Between the connector plate of a servo motor and the flat pad below it, this piece keeps out dust and splashes to IP54. Positions are from the plate's centre, across by along. The plate is 72 by 38 mm and its corners have a 2 mm radius. Four bosses on the pad, 6 mm across, stand at 31.75 by 13.5 mm to each side and hold the plate 1.3 mm off the pad. Two wells, 28.5 mm square with 9.5 mm corner radii, open in the pad 15.5 mm to either side of the centre; plugs and leads pass through them. The pad may reach about 100 °C. The plate comes off for service and goes back on the same piece. The run is 400 a year.

The bosses fix the gap at 1.3 mm, so thickness alone sets the squeeze. A 2 mm sheet is pressed by 0.7 mm, or 35 %. Solid rubber would resist that strongly over such an area and bow the plate between its screws, so the material is closed-cell foam. It must be silicone foam, which still springs back after long pressing at 100 °C; polyethylene or neoprene foam would stay flat and no longer seal when the plate goes back on.

The outline is laser-cut 0.8 mm larger than the plate all round. The plate's edge then always lies on foam, even if the sheet is laid slightly off.

Both well openings are cut to the wells' own size, which leaves 4.75 mm of pressed foam beside them along the plate's long edges and a 2.5 mm strip between them. Four 6.2 mm holes fit round the bosses and hold the gasket in place while the plate is lowered.

The model, in CadQuery:

```python
"""Gasket."""

import cadquery as cq

PAD_W = 72
PAD_BOSS_D = 6  # four bare bosses carry and earth the connector plate, and set the gasket's squeeze
WELL_W = 28.5
WELL_R = 9.5
PLATE_L = 38
PLATE_R = 2
PLATE_SCREW_PITCH = (63.5, 27)
GASKET_T = 2
GASKET_OUT = 0.8
ELBOW_PITCH = 31


def corners_of(across, along):
    return [(sx * across / 2, sy * along / 2) for sx, sy in ((1, 1), (-1, 1), (-1, -1), (1, -1))]


PLATE_HOLES = corners_of(*PLATE_SCREW_PITCH)
ELBOW_X = (ELBOW_PITCH / 2, -ELBOW_PITCH / 2)  # power, signal
GASKET_W, GASKET_L, GASKET_R = PAD_W + 2 * GASKET_OUT, PLATE_L + 2 * GASKET_OUT, PLATE_R + GASKET_OUT
GASKET_HOLE_D = PAD_BOSS_D + 0.2

wells = (
    cq.Workplane("XY")
    .pushPoints([(x, 0) for x in ELBOW_X])
    .rect(WELL_W, WELL_W)
    .extrude(GASKET_T)
    .edges("|Z")
    .fillet(WELL_R)
)

gasket = (
    cq.Workplane("XY")
    .rect(GASKET_W, GASKET_L)
    .extrude(GASKET_T)
    .edges("|Z")
    .fillet(GASKET_R)
    .faces(">Z")
    .workplane(origin=(0, 0, GASKET_T))
    .pushPoints(PLATE_HOLES)
    .hole(GASKET_HOLE_D)
    .cut(wells)
)

result = gasket
```
